In a hand winch a pawl swings on a cross tube between two walls. The walls' inner faces are 82 mm apart, and an M8 bolt through the tube, tightened to 10 N·m, clamps them against its ends. The pawl must stay free all the same.

From the crank-side wall inward the tube carries a 1.5 mm sheet lever, which has a large window, then a washer (10.5 mm bore, 2 mm thick), then the pawl (10.7 mm bore, 4 mm thick). The pawl has to stay opposite a pinion that lies between 2.6 and 10.1 mm from that wall. The rope's hook, with a bowl of 12.5 mm radius, is stowed on the rest of the tube.

At the worst rope load, 3,675 N on the first layer, the pawl pushes with about 870 N. Greased, but outdoors. 60,000 a year.

The tube is 82 mm long and takes the bolt's clamping force itself, so the pawl is never pinched. At the crank end it is turned down to 10.4 mm over 8.4 mm. Lever, washer and pawl add up to 7.5 mm, which leaves 0.9 mm of side play. At both ends of that play the pawl lies between 3.5 and 8.4 mm from the wall, always opposite the pinion.

The remaining 12 mm diameter forms the shoulder that locates the pawl, and the hook's bowl drops over it easily. The 8.2 mm bore clears the bolt.

The step has the thinnest wall, 1.1 mm. At 10 N·m the bolt pulls with about 6 kN, or some 195 MPa on 32 mm². The pawl's 870 N adds only 21 MPa of bearing pressure, but it also bends the step. Its middle lies at most 6.4 mm from the wall, so that is up to 5.6 N·m on a section modulus of 68 mm³, or 82 MPa. With the bolt's 195 MPa it makes about 277 MPa, and hardened and tempered C45 yields at 430 MPa or more.

I cut it from drawn C45 tube, face and step it, harden and temper it against wear, and zinc plate it.

The model, in CadQuery:

```python
"""Pawl sleeve, from its far end; z points to the crank-side wall."""

import cadquery as cq

PLATE = 3
BASE_W = 88
INSIDE = BASE_W / 2 - PLATE
SLEEVE_D, SLEEVE_BORE, STEP_D, STEP_L = 12, 8.2, 10.4, 8.4  # pawl, washer and lever have 0.9 of side play on the step


result = (
    cq.Workplane("XY")
    .circle(SLEEVE_D / 2)
    .extrude(2 * INSIDE - STEP_L)
    .faces(">Z")
    .workplane()
    .circle(STEP_D / 2)
    .extrude(STEP_L)
    .faces(">Z")
    .workplane()
    .hole(SLEEVE_BORE)
)
```
